A toothed belt in a robot's lift is tightened by raising the plate that carries its top wheel. Design a part that raises this plate finely with a hand key, then carries the belt's pull for good. Origin: on the column's outer face, midway between two M4 threads.
- The threads are 10 mm to each side, in a wall 4 mm thick.
- The plate slides on the same face and is 4 mm thick. Its lower edge is 9 mm above the origin and must move 2 mm up or down from there.
- The belt presses the plate down with up to 166 N.
- The key comes from below, where the space is free. A folded panel starts 18.5 mm to one side.
- The setting must not sink in service.
- It sits inside the covers, dry, at 15 to 40 °C.
- 200 a year are needed.

A screw pushing straight up on the plate's edge gives fine steps: an M3 thread lifts it 0.5 mm a turn. The part is the nut for that screw, a block of 30 × 8 × 10 mm with its thread running the full 10 mm height.

The thread's axis stands 3.2 mm off the column. There a cap head of 5.5 mm diameter clears the wall by 0.45 mm, while most of the tip still bears on the 4 mm plate. On the plate's middle line, at 2 mm, the head would foul the wall.

The load tips the block about its lower edge, 5 mm below the M4 screws. They hold 166 × 3.2 / 5 = 106 N between them. Their holes are only 4.2 mm, so if friction ever gave way, the block could sink no more than 0.2 mm.

It is sawn from 8 × 10 mm bar of 6061-T6, drilled from two sides, tapped, tumbled and anodised.

CAD program (CadQuery, mm):

```python
"""Jack block. Its screw raises the idler plate to tighten the belt, and carries it from then on."""

import cadquery as cq

IDLER_SCREWS = [(-10, -24), (10, -24)]
JACK = (30, 8, 10)
JACK_Y = 3.2

block = (
    cq.Workplane("XY")
    .box(*JACK, centered=(True, False, True))
    .faces(">Y")
    .workplane(origin=(0, 0, 0))
    .pushPoints([(x, 0) for x, _ in IDLER_SCREWS])
    .hole(4.2)
    .faces(">Z")
    .workplane(origin=(0, JACK_Y, 0))
    .hole(3)
)

result = block
```
